This arm carries a shirt board out from a turntable. Distances run outwards from the turntable's axis; the arm lies on its top face.

- Turntable: rim at 210 mm, hub flange out to 58 mm. Tapped M8 holes at 85 mm, 12.5 mm to each side, and at 180 mm on the centreline.
- A guide bracket sits flat on the arm with M8 bolts at 338 and 366 mm.
- An upright M10 stop screw at 460 mm runs in a weld nut that needs a 12.5 mm hole.
- An M8 bolt at 497 mm stops the board's carrier.
- The carrier slides on from the outer end and covers 600 to 880 mm. It is 52 mm wide inside. The board's underside rests on the arm, 50 mm above the turntable.
- 150 N down at 1115 mm; the arm's own bending there stays under 1.5 mm.
- M8 bolts are tightened to 20 N m and must not crush the arm.
- 1800 a year.

A 50 mm height and a 52 mm wide carrier point to a stock 50 x 50 x 3 tube in S235, sawn and drilled. It runs from 62 mm, just clear of the hub flange, to 890 mm, past the carrier.

Bending beyond the rim is 150 x 905³ / (3 x 210 000 x 198 000) = 0.9 mm. Stress at the bolt holes stays under 25 MPa, so stiffness picks the section.

Bolts tightened across a hollow tube would squeeze its walls together. Each M8 hole is therefore 14.5 mm in one wall and 9 mm in the other. A sleeve passes the large hole and clamps only the far wall.

At the turntable the large holes are on top, so the lower wall is clamped to the plate. At the guide bracket they are underneath, and the bracket sits on a whole, flat wall.

The model, in CadQuery:

```python
"""Platen arm."""

import cadquery as cq

WALL = 3
TUBE_R = 2
CLEAR = {8: 9, 10: 11, 12: 13.5}  # clearance holes
WELD_NUT = {8: (14, 6.5, 10.5), 10: (17, 8, 12.5)}  # DIN 929: across flats, height, hole in the sheet
SLEEVE_HOLE = 14.5
ARM, ARM_START, ARM_END = 50, 62, 890
ARM_BOLTS = ((85, -12.5), (85, 12.5), (180, 0))
STOP_X = 497
HEIGHT_X = 460
GATE_BOLT_X = (338, 366)


def tube(w, h, start, end):
    """EN 10219 tube along x, lying on z = 0."""
    middle = cq.Workplane("XY", origin=((start + end) / 2, 0, h / 2))
    outer = middle.box(end - start, w, h).edges("|X").fillet(TUBE_R + WALL)
    inner = middle.box(end - start, w - 2 * WALL, h - 2 * WALL).edges("|X").fillet(TUBE_R)
    return outer.cut(inner)


result = (
    tube(ARM, ARM, ARM_START, ARM_END)
    .faces(">Z")
    .workplane(origin=(0, 0, 0))
    .pushPoints([*ARM_BOLTS, (STOP_X, 0)])
    .cboreHole(CLEAR[8], SLEEVE_HOLE, WALL)
    .faces("<Z")
    .workplane(origin=(0, 0, 0))
    .pushPoints([(x, 0) for x in GATE_BOLT_X])
    .cboreHole(CLEAR[8], SLEEVE_HOLE, WALL)
    .faces(">Z")
    .workplane(origin=(0, 0, 0))
    .pushPoints([(HEIGHT_X, 0)])
    .hole(WELD_NUT[10][2])
)
```
